This piece joins a robot's forearm tube to the hollow gearbox that rolls the wrist, and closes that gearbox's oil room.

Datum is the tube's front face. The tube is 226 mm outside, with a 110 mm recess, 6 mm deep, and eight M12 threads on a 150 mm circle, the first at 0°. The gearbox's flange seats 126 mm ahead. It has a 180 mm pilot reaching 62 mm back and twelve M8 screws on a 204 mm circle, the first at 15°. Rotating screw heads at 67 mm radius reach 72 mm back from its seat.

A 45 mm drive tube passes through the middle, with a 45 × 62 × 8 shaft seal. Oil is filled from above and drained below through M10 × 1 taper plugs. A 6 mm gauge pin enters underneath, 20 mm behind the front.

Bending 2 kN m, torque 2.2 kN m at peak. Washed down; 100 a year.

The shape is a cup: a floor against the forearm tube and a rim for the gearbox. The floor is 37 mm thick. The M12 heads on their washers then end 51.5 mm from the datum, and the gearbox's turning heads pass at 54 mm, 2.5 mm away. A thicker floor would soon touch.

Eight M12 screws at about 40 kN each hold 8 × 40 × 0.15 × 0.075 = 3.6 kN m by friction, above the 2.2 kN m peak. A 110 mm spigot, 4 mm long, centres the joint.

The rim is 23 mm thick, which leaves at least 7 mm of wall beside the M8 threads. The shaft seal sits in the floor's front face. The M12 holes open into the oil room, so the floor's rear face is fitted with liquid gasket, with a bead round each screw, and the screws go in with a sealing threadlocker. Liquid gasket seals the gearbox's flange too. Filler and drain enter just ahead of the floor, at 67.5° above and below the side, midway between two screw heads.

Every main surface is round, so it is turned from thick 6061 tube, then drilled and tapped. Aluminium keeps weight off the arm's far end.

The model, in FreeCAD:

```python
"""Forearm spacer. z = 0 is the forearm tube's front face; +z points to the gearbox, and +y is up."""

import math
import FreeCAD as App
import Part
from FreeCAD import Vector


def polar(radius, angle):
    return radius * math.cos(math.radians(angle)), radius * math.sin(math.radians(angle))


def radial(radius, angle, z):
    """A placement that looks away from the z axis."""
    return App.Placement(Vector(*polar(radius, angle), z), App.Rotation(Vector(0, 0, 1), Vector(*polar(1, angle), 0)))


def ring(count, circle, start=0):
    """The points of a bolt circle."""
    return [polar(circle / 2, start + 360 * k / count) for k in range(count)]


LEAD = 0.8  # lead-in of bores and spigots
SLIP = 0.02  # off the radius of a spigot or shaft that slides into its bore
PLUG_PITCH, PLUG_LENGTH = 1, 8  # DIN 906, M10
A4_CASE = ring(12, 204, 15)
TUBE_R = 113
EXTENSION_END = 890
SPACER_END = 1016
TUBE_FRONT = ring(8, 150)
TUBE_SPIGOT = 55
SPACER_L = SPACER_END - EXTENSION_END
TUBE_FLANGE = 22
SPACER_FLOOR, A4_SEAL = TUBE_FLANGE + 15, (31, 8)
SPACER = [(28, -4), (TUBE_SPIGOT - SLIP, -4, LEAD), (TUBE_SPIGOT - SLIP, 0), (TUBE_R, 0, 2), (TUBE_R, SPACER_L, 2), (90, SPACER_L, LEAD),
          (90, SPACER_FLOOR), (A4_SEAL[0], SPACER_FLOOR, LEAD), (A4_SEAL[0], SPACER_FLOOR - A4_SEAL[1]), (28, SPACER_FLOOR - A4_SEAL[1])]


def chamfered(profile):
    """A turned profile of (r, z) points; a third number chamfers that corner."""
    points = []
    for before, corner, after in zip(profile[-1:] + profile[:-1], profile, profile[1:] + profile[:1]):
        if len(corner) == 2:
            points.append(corner)
            continue
        for other in (before, after):
            share = corner[2] / math.dist(corner[:2], other[:2])
            points.append((corner[0] + (other[0] - corner[0]) * share, corner[1] + (other[1] - corner[1]) * share))
    return points


def turned(points):
    """Revolves a profile of (r, z) points about the z axis."""
    corners = [Vector(r, 0, z) for r, z in points]
    face = Part.Face(Part.makePolygon(corners + corners[:1]))
    return face.revolve(Vector(0, 0, 0), Vector(0, 0, 1), 360)


def blind_hole(d, depth, drill_d, drill_depth):
    """A tapped or reamed hole down from z = 0, with its core drill going on to a 118 degree point."""
    r, core = d / 2, drill_d / 2
    point = core / math.tan(math.radians(59))
    return turned([(0, 0), (r, 0), (r, -depth), (core, -depth), (core, -drill_depth), (0, -drill_depth - point)])


rear = [Part.makeCylinder(13.5 / 2, SPACER_FLOOR, Vector(x, y, 0)) for x, y in TUBE_FRONT]

case_hole = blind_hole(8, 20, 6.8, 20 + 3 * 1.25)
case = [case_hole.translated(Vector(x, y, SPACER_L)) for x, y in A4_CASE]

# One of the two holes that the mastering gauge enters, across a joint, when the axis stands at its reference.
gauge = blind_hole(6, 8, 5.8, 9).transformed(radial(TUBE_R, -90, SPACER_L - 20).toMatrix())

# Ports for taper plugs, which lie 0.5 under the face
port = blind_hole(10, 0.5 + PLUG_LENGTH + 2 * PLUG_PITCH, 9, 26)
A4_PORTS = [port.transformed(radial(TUBE_R, angle, 46).toMatrix()) for angle in (67.5, -67.5)]  # filler and drain

result = turned(chamfered(SPACER)).cut(rear + case + [gauge] + A4_PORTS)
Part.show(result)
```
